Between the elbow fitting and the wrist fitting of a robot's forearm a straight member is missing.

- The fittings' shoulders, both 75 mm across, face each other 348.5 mm apart.
- From each shoulder a spigot 66.7 mm across and 30 mm long points toward the other.
- The wrist axis must stay parallel to the elbow axis during assembly. For this the elbow fitting has a 2 mm pin standing 3 mm out of its shoulder, on a 71 mm circle. The wrist fitting has a 2 mm hole 3.8 mm deep in line with it.
- A cable bundle 3 mm thick runs through the middle.
- Peak bending is 385 N m, with 120 N m of twist. It should bend little, and its mass hangs on the elbow.
- The outside is flush with the shoulders and is seen.
- 400 a year, indoors, with coolant splash.

I take drawn 6061-T6 tube, 75 mm outside with a 4 mm wall, saw it, and face it to 348.5 mm. A drawn bore varies by a few tenths of a millimetre, and the spigots have only 0.3 mm of play, so I order the bore on the small side and bore each end to 67 mm, 31 mm deep. Nothing between needs machining.

The largest outside diameter gives the most stiffness for its mass. At 385 N m the stress is 385 000 / 15 040 = 26 MPa, and the twist adds about 4 MPa of shear, so strength is no concern.

The 67 mm bore leaves 0.15 mm a side round the spigots, which structural adhesive fills. Bonding needs no cross holes and leaves the outside clean.

Each end has one reamed 2 mm hole, 3.8 mm deep, in the middle of the wall, with 1 mm of metal on either side. The two holes lie in line. One takes the elbow fitting's pin; a 2 x 6 mm pin pressed into the other enters the wrist fitting. They hold the angle while the adhesive cures, provided that the tube can't shift on the spigots: the gap of 0.15 mm would let it swing about a pin by 0.15 / 35.5, or 0.24°, at each end. So tube and fittings lie in one long V-block until the adhesive has set.

The model, in FreeCAD:

```python
"""Forearm tube."""

import math
import FreeCAD as App
import Part
from FreeCAD import Vector

FOREARM = 527  # elbow axis to wrist axis
DOWEL_ROOM = 0.8  # under a dowel's end
RING_W = 3  # orange ring
SMALL_BAND_END = 17.5  # seam to the next link, from the ring's middle
WRIST_FACE_X = 39.5
FORE_D = 75
FORE_WALL = 4
FORE_DOWEL = (2, 6)
ADAPTER_FACE = 57
ROOT_L = 66  # length of the elbow fitting, without its spigot
ROOT_SCREWS = 12
FORE_DOWEL_ANGLE = 180 / ROOT_SCREWS  # between two slots of the elbow fitting, and beside a screw of the wrist fitting
COLLAR_L = SMALL_BAND_END - RING_W / 2
FORE_L = FOREARM - ADAPTER_FACE - ROOT_L - COLLAR_L - WRIST_FACE_X


def polar(r, angle):
    return r * math.cos(math.radians(angle)), r * math.sin(math.radians(angle))


UP, DOWN = Vector(0, 0, 1), Vector(0, 0, -1)


def fore_dowel_hole(z, way, angle=FORE_DOWEL_ANGLE):
    """In the tube's wall or the shoulder that it meets: the dowels keep the wrist axis parallel to the elbow axis while the bond cures."""
    at = Vector(*polar((FORE_D - FORE_WALL) / 2, angle), z)
    d, depth = FORE_DOWEL[0], FORE_DOWEL[1] / 2 + DOWEL_ROOM
    hole = Part.makeCylinder(d / 2, depth, at, way)
    point = Part.makeCone(d / 2, 0, 0.3 * d, at + way * depth, way)
    return hole.fuse(point)


FORE_DOWELS = [fore_dowel_hole(0, UP), fore_dowel_hole(FORE_L, DOWN)]

tube = Part.makeCylinder(FORE_D / 2, FORE_L)
tube = tube.cut(Part.makeCylinder(FORE_D / 2 - FORE_WALL, FORE_L))
for hole in FORE_DOWELS:
    tube = tube.cut(hole)

result = tube
Part.show(result)
```
